The top plate of a felling head's column holds the upper ends of two arm posts and gives collected stems something to lean on. Take the saw spindle as origin, with the cutting opening toward -y. The posts are 35 mm pins at (±260, -260), dropped in from above, each pressing sideways with up to 20 kN. Each is secured by an M10 screw at (±234, -211). The column's front wall below has a flat pocket at y -137 from x -60 to 60, with flanks that slope outward and forward to (±115, -185); the column's sides stand at x ±200. Stems rest on the plate's front edge from the ends of those flanks out toward the posts, and must not slide sideways. Two hood hinges are welded on top at x ±171, y -232 to -175. Behind y -110 the column must stay open for valves. The 715 kg head is also lifted by this plate during assembly. Sixty a year.

One flat plate does all of this, so it is laser cut from 20 mm S355 and welded to the column. At the posts 20 kN gives 20,000 / (35 x 19) = 30 MPa, with 30 mm of steel round each hole. The two 35 mm holes are reamed after welding, in line with the seats below, and have 0.5 mm lead-ins.

The front edge follows the pocket and then runs straight out to each post. Five teeth on each side, 10 mm high at 26 mm pitch, bite into the bark and stop stems from sliding. They cost nothing extra, being part of the cut outline.

For lifting, a 28 mm eye sits beside each post with 14 mm of steel round it. Half the head is 3.5 kN, or 3,500 / (2 x 14 x 20) = 6 MPa in shear. But both eyes lie 200 mm in front of the spindle, and the head's weight is centred near the spindle, so on these two alone it tips rear down as it leaves the floor. It must be lifted with a third sling leg at the rear of the column. This plate can't hold that leg, as it ends at y -110 and leaves the valves clear. The leg goes round the 50 mm tilt pin, which lies across the column 330 mm behind the spindle, and passes beside the tilt cylinder. It takes about 7 x 200 / 530 = 2.6 kN, which bends the pin with 14 MPa at most, and leaves the two eyes less than reckoned above. The head is lifted this way before the tilt bracket goes on, with the pin put through its empty bosses and screwed down. Once the bracket is on, the head hangs from its rotator, but only after the tilt cylinder has been filled with oil: an empty one lets the head swing front down as it leaves the floor.

The model, in FreeCAD:

```python
"""Deck. Carries the tops of the posts; its teeth are the upper stem rest."""

import math
import FreeCAD as App
import Part
from FreeCAD import Vector

LEAD_IN = 0.5  # chamfer at the mouth of a reamed hole
POCKET = ((60, -137), (115, -185))
COLUMN_X = 200
BRACKET_T = 20
TEETH, TOOTH_PITCH, TOOTH_H, TOOTH_START = 5, 26, 10, 72
LIFT_EYE = (272, -200)  # for the two front sling legs; the third goes round the tilt pin, behind the spindle
POST = (260, -260)
POST_PIN = 35
POST_FLAG = (60, 55, 8, 10)
POST_FLAG_HEADING = 118


def polar(r, angle, about=(0, 0)):
    return about[0] + r * math.cos(math.radians(angle)), about[1] + r * math.sin(math.radians(angle))


def heading(a, b):
    return math.degrees(math.atan2(b[1] - a[1], b[0] - a[0]))


def outward(a, b):
    """The heading of the normal of the line that runs anticlockwise from one circle (x, y, radius) to the next."""
    return heading(a, b) - math.degrees(math.acos((a[2] - b[2]) / math.dist(a[:2], b[:2])))


def belt(*wheels):
    """A face whose edge runs anticlockwise round circles (x, y, radius); a negative radius is a hollow, 0 a corner."""
    following = wheels[1:] + wheels[:1]
    normals = [outward(a, b) for a, b in zip(wheels, following)]
    edges = []
    for a, b, n, n_next in zip(wheels, following, normals, normals[1:] + normals[:1]):
        start, end, then = polar(a[2], n, a), polar(b[2], n, b), polar(b[2], n_next, b)
        edges.append(Part.LineSegment(Vector(*start, 0), Vector(*end, 0)).toShape())
        if math.dist(end, then) > 1e-6:
            turn = (n_next - n + 180) % 360 - 180
            middle = polar(b[2], n + turn / 2, b)
            edges.append(Part.Arc(Vector(*end, 0), Vector(*middle, 0), Vector(*then, 0)).toShape())
    return Part.Face(Part.Wire(edges))


def plate(face):
    return face.translated(Vector(0, 0, -BRACKET_T / 2)).extrude(Vector(0, 0, BRACKET_T))


def hole(d, centre):
    return Part.makeCylinder(d / 2, BRACKET_T, Vector(*centre, -BRACKET_T / 2))


def lead_in(part, *sizes):
    rims = [e for e in part.Edges
            if isinstance(e.Curve, Part.Circle) and e.isClosed() and round(2 * e.Curve.Radius, 2) in sizes]
    return part.makeChamfer(LEAD_IN, rims)


post, eye = (*POST, 48), (*LIFT_EYE, 28)
way = heading(POCKET[0], POST) - math.degrees(math.asin(post[2] / math.dist(POCKET[0], POST)))

half = plate(belt((0, POCKET[0][1], 0), (*POCKET[0], 0), post, eye, (COLUMN_X + 5, -170, 0), (COLUMN_X + 5, -110, 0), (0, -110, 0)))

outline = [(-TOOTH_PITCH / 2 + 2, 0), (-1, -TOOTH_H), (1, -TOOTH_H), (TOOTH_PITCH / 2 - 2, 0), (0, 5)]
tooth = plate(Part.Face(Part.makePolygon([Vector(x, y, 0) for x, y in outline + outline[:1]])))
teeth = []
for k in range(TEETH):
    x, y = polar(TOOTH_START + (k + 0.5) * TOOTH_PITCH, way, POCKET[0])
    place = App.Placement(Vector(x, y, 0), App.Rotation(Vector(0, 0, 1), way))
    teeth.append(tooth.transformed(place.toMatrix()))
half = half.multiFuse(teeth)

half = half.cut(hole(POST_PIN, POST))
half = half.cut(hole(28, LIFT_EYE))
half = half.cut(hole(POST_FLAG[3], polar(POST_FLAG[1], POST_FLAG_HEADING, POST)))

part = half.fuse(half.mirror(Vector(0, 0, 0), Vector(1, 0, 0))).removeSplitter()
part = lead_in(part, POST_PIN)

result = part
Part.show(result)
```
